Behind a cabinet door, this part holds a 240 V controller board, 164 × 144 × 1.6 mm, whose keys and lamps face a 36 × 82 mm window; 3,000 are needed a year, for rooms up to 40 °C. From the board's middle, seen from behind (x right, y up, mm), the window is centred at x 68.5, the keys at x 76, y 0 and ±23, the 5 mm lamps at x 59, y ±11.5 and ±34.5, and x 68.5, y −34.5, and M4 door studs with 5.5 flanges at x ±65, y ±84. The board has 3.2 holes for 2.9 tapping screws at x ±76, y ±66, at x 76, y ±11.5, and along its transformers at x −76, −26 and 24, y −14. The keys stand 8 off the board and are pressed with 3 N through a 40 × 88 × 0.25 film; plugs need 34 and 18 at the upper edge (x −26, 45) and 21 at the lower (x 45), a 170 × 150 cover screws on at x 0, y ±82, and the cabinet's lip passes at x 95.6.

The keys set the height. Bosses hold the board 8.3 mm from the door; the keys take 8 mm and the film 0.25 mm, so 0.05 mm is left and a light press works them. The film lies in a recess of its own thickness and is free over 19 mm round each key, so that it can flex.

Nine bosses carry the board. Two stand between the keys, where the board would otherwise give under a finger.

PC-ABS insulates the mains from the earthed door, and its V0 grade stops burning by itself. One moulding joins bosses, rim and flange; walls are about 2 mm thick, with 1° of draft on the rim.

The rim rises 2 mm above the board and drops to the board's level at each plug, where two ribs carry the board's edge when a plug is rocked or pulled. The push itself runs along the board, and the screws take it. The flange, 182 × 184 mm, clears the cabinet's lip by 4.6 mm. Its 6 mm holes pass the studs' flanges, so it lies flat on the door.

The model, in build123d:

```python
"""Controller tray. x and y run from the board's middle, seen from behind, and z from the door inward.
WINDOW_AT and CONTROLLER_AT lie on the door's face, from its middle and lower edge; they, KEYS and LAMPS are seen from the front, so their x runs the other way."""

from build123d import *

FILM = 0.25
WINDOW_AT = (-137, 132)
KEY_PITCH = 23
KEYS = [(-7.5, k * KEY_PITCH) for k in (1, 0, -1)]  # from the window's middle: test, bypass delay, set exerciser
LAMPS = [(9.5, k * KEY_PITCH) for k in (1.5, 0.5, -0.5, -1.5)] + [(0, -1.5 * KEY_PITCH)]
KEY_FILM = (40, 88, FILM, 3)
ROOT_R = 0.6
PLAY = 0.1
CONTROLLER_AT, TRAY, TRAY_WALL, TRAY_R = (-68.5, WINDOW_AT[1]), (170, 150), 2, 5
BOARD_T = 1.6
BOARD_Z = 8.3
BOARD_HOLES = (152, 132)
BOARD_BOSS = 6
BOARD_PILOT = 2.3
PILOT_FLOOR = 1.3
TRAY_H, TRAY_FLANGE, TRAY_STUDS = BOARD_Z + BOARD_T + 2, (6, 17), (130, 168)
TRAY_DRAFT, TRAY_STUD_HOLE, TRAY_KEY_HOLE, TRAY_LAMP_HOLE, FILM_PLAY = 1, 6, 11, 5.6, 0.3  # the studs' holes pass their weld flanges
KEY_RELIEF = (19, 0.6)  # the film is free over each key and lies 0.05 off its button: 3 N works it
COVER_SCREW_SPAN = 164
POWER_PLUG, POSITION_PLUG, START_PLUG = PLUG_WINDOWS = [(-26, 1, 34), (45, 1, 18), (45, -1, 21)]
PLUG_LEDGE = (12, 5)
TRANSFORMER_SCREWS = (50, -14)
PANEL_X = CONTROLLER_AT[0] - WINDOW_AT[0]
BOARD_KEYS, BOARD_LAMPS = ([(PANEL_X - x, z) for x, z in spots] for spots in (KEYS, LAMPS))
UP = (Align.CENTER, Align.CENTER, Align.MIN)
CUT = Mode.SUBTRACT


def outline(points, radius=0):
    """A polygon that faces +z, with rounded corners."""
    turn = sum(a[0] * b[1] - a[1] * b[0] for a, b in zip(points, [*points[1:], points[0]]))
    with BuildSketch() as sketch:
        Polygon(*(points if turn > 0 else points[::-1]), align=None)
        if radius:
            fillet(sketch.vertices(), radius)
    return sketch.sketch


def edges_at(piece, z):
    """The edges that a piece's last feature left at this height."""
    return [edge for edge in piece.edges(Select.LAST) if all(abs((edge @ t).Z - z) < 1e-4 for t in (0, 0.5, 1))]


BOARD_SCREWS = [(i * BOARD_HOLES[0] / 2, j * BOARD_HOLES[1] / 2) for i in (-1, 1) for j in (-1, 1)] + [(BOARD_KEYS[1][0], j * KEY_PITCH / 2) for j in (-1, 1)]
BOARD_SCREWS += [(POWER_PLUG[0] + k * TRANSFORMER_SCREWS[0], TRANSFORMER_SCREWS[1]) for k in (-1, 0, 1)]
COVER_SCREWS = [(0, s * COVER_SCREW_SPAN / 2) for s in (-1, 1)]


def window(x, side, foot, head, high):
    """A plug's opening, drawn on the controller's upper or lower wall."""
    return Plane.XZ.offset(-side * TRAY[1] / 2) * outline([(x - foot / 2, 0), (x + foot / 2, 0), (x + head / 2, high), (x - head / 2, high)])


wide, high = TRAY
with BuildPart() as tray:
    with BuildSketch():
        RectangleRounded(wide + 2 * TRAY_FLANGE[0], high + 2 * TRAY_FLANGE[1], TRAY_R)
        with GridLocations(*TRAY_STUDS, 2, 2):
            Circle(TRAY_STUD_HOLE / 2, mode=CUT)
        with Locations(*BOARD_KEYS):
            Circle(TRAY_KEY_HOLE / 2, mode=CUT)
        with Locations(*BOARD_LAMPS):
            Circle(TRAY_LAMP_HOLE / 2, mode=CUT)
    extrude(amount=TRAY_WALL)
    floor = Plane.XY.offset(TRAY_WALL)
    with BuildSketch(floor):
        RectangleRounded(wide, high, TRAY_R)
    extrude(amount=TRAY_H - TRAY_WALL, taper=TRAY_DRAFT)
    fillet(edges_at(tray, TRAY_WALL), ROOT_R)
    with BuildSketch(floor):
        RectangleRounded(wide - 2 * TRAY_WALL, high - 2 * TRAY_WALL, TRAY_R - TRAY_WALL)
    extrude(amount=TRAY_H - TRAY_WALL, taper=-TRAY_DRAFT, mode=CUT)
    fillet(edges_at(tray, TRAY_WALL), ROOT_R)
    for x, side, mouth in PLUG_WINDOWS:  # the rim drops for each plug, and two ribs carry the board there
        extrude(Pos(0, 0, BOARD_Z) * window(x, side, mouth, mouth + 2, TRAY_H - BOARD_Z), 2 * TRAY_WALL, both=True, mode=CUT)
        with BuildSketch(floor):
            with Locations((x, side * (high - TRAY_WALL - PLUG_LEDGE[1]) / 2)), GridLocations(PLUG_LEDGE[0], 0, 2, 1):
                Rectangle(0.6 * TRAY_WALL, PLUG_LEDGE[1])
        extrude(amount=BOARD_Z - TRAY_WALL, taper=TRAY_DRAFT)
    for spots, top in ((BOARD_SCREWS, BOARD_Z), (COVER_SCREWS, TRAY_H)):
        with Locations((0, 0, TRAY_WALL)), Locations(*spots):
            Cone(BOARD_BOSS / 2 + 2 * PLAY, BOARD_BOSS / 2, top - TRAY_WALL, align=UP)
            fillet(edges_at(tray, TRAY_WALL), ROOT_R)
        with Locations((0, 0, PILOT_FLOOR)), Locations(*spots):
            Cone((BOARD_PILOT - PLAY) / 2, (BOARD_PILOT + PLAY) / 2, top - PILOT_FLOOR, align=UP, mode=CUT)
    with BuildSketch():
        with Locations((PANEL_X, 0)):
            RectangleRounded(KEY_FILM[0] + 2 * FILM_PLAY, KEY_FILM[1] + 2 * FILM_PLAY, KEY_FILM[3])
    extrude(amount=FILM, mode=CUT)
    with Locations((0, 0, FILM)), Locations(*BOARD_KEYS):
        Cone(KEY_RELIEF[0] / 2, KEY_RELIEF[0] / 2 - KEY_RELIEF[1], KEY_RELIEF[1], align=UP, mode=CUT)

result = tray.part
```
